In a camera head, this member links the roll drive's hub to the corner of the arm that carries the camera. Sliding it in the hub balances the camera sideways.

- Hub socket: 30.04 mm bore, 58 mm deep, slit and clamped. An M5 screw comes in from the side, 40 mm from the socket's floor.
- Corner socket: 30.1 mm bore, 35 mm deep, with an M5 screw from the same side, halfway along. The joint is permanent.
- With the balance at its normal setting, the two socket floors are 101 mm apart. From there the member must go 8 mm in and 12 mm out, and it mustn't turn or come out while the clamp is loose.
- A wire bundle passes through the middle; leave at least 18 mm.
- Load: 33 N m of twist and 20 N m of bending.

One per head, 12 heads a year.

Twist, two round sockets and wires inside all suit a drawn tube: 30 x 3 mm in 6061, sawn to 93 mm. Its 24 mm bore leaves ample room for the wires. Drawn tube can come about 0.1 mm over size, and the hub's bore has only 0.04 mm to spare, so measure the outside and turn it down to 30 mm where it is over. Pushed fully in, it touches the hub's floor.

A groove 25.2 mm long and 5.2 mm wide takes the hub's screw. The 20 mm by which it is longer than wide are the travel: 8 in and 12 out. The screw also keeps the tube from turning while the clamp is slack, but only if someone holds the camera. The full 33 N m, 14 mm from the axis, is 2,400 N; on a groove side 1.6 mm deep and at most the screw's 5 mm wide that is 300 MPa, over the alloy's yield of about 275 MPa, and the groove would dent. Take the camera's weight before slackening the clamp. A 5.2 mm hole, 17.5 mm from the other end, takes the corner's screw as a pin.

The groove is 1.8 mm deep, which leaves 1.2 mm of wall, the thinnest place outside the bonded joint. Twist there gives 33,000 / (2 x 573 mm²) = 29 N/mm of shear flow, or 24 MPa. Bending in the full section adds 20,000 / 1,565 = 13 MPa. Both are low for the alloy.

CAD program (OpenSCAD, mm):

```openscad
// Roll tube.

$fn = 96;

MOTOR_REAR = 41;
TILT_FACE = -78;
TUBE_D = 30;
TUBE_WALL = 3;
BLOCK_T = 36;
// floor and mouth, from the corner or the motor's axis
HUB_SOCKET = [18, 76];
ELBOW_SOCKET = [16, 51];
SIDE_TUBE_X = TILT_FACE - MOTOR_REAR + 2 - BLOCK_T / 2;
ROLL_IN = 8;
ROLL_OUT = 12;
ROLL_TUBE = -SIDE_TUBE_X - ELBOW_SOCKET[0] - HUB_SOCKET[0] - ROLL_IN;
eps = 0.01;

HUB_LOCK = 40;
LOCK_HOLE = 5.2;
LOCK_GROOVE = 1.8;
ELBOW_LOCK = (ELBOW_SOCKET[1] - ELBOW_SOCKET[0]) / 2;
travel = ROLL_IN + ROLL_OUT;

// A rectangle with round corners, sunk from z = 0.
module pocket(size, depth, r) {
    translate([0, 0, -depth])
        linear_extrude(depth + eps)
            offset(r)
                square([size[0] - 2 * r, size[1] - 2 * r], center = true);
}

module drill(d, depth) {
    translate([0, 0, -depth])
        cylinder(d = d, h = depth + eps);
}

// Places on the tube's +x side, with z out of the metal.
module tube_locks(along) {
    for (z = along)
        translate([TUBE_D / 2, 0, z])
            rotate([0, 90, 0])
                children();
}

module arm_tube(length, locks) {
    difference() {
        cylinder(d = TUBE_D, h = length);
        translate([0, 0, length])
            drill(TUBE_D - 2 * TUBE_WALL, length + eps);
        tube_locks(locks)
            drill(LOCK_HOLE, TUBE_D / 2);
    }
}

difference() {
    arm_tube(ROLL_TUBE, [ROLL_TUBE - ELBOW_LOCK]);
    // the hub's locking screw keys it and ends its travel
    tube_locks([HUB_LOCK - travel / 2])
        pocket([travel + LOCK_HOLE, LOCK_HOLE], LOCK_GROOVE, 2.5);
}
```
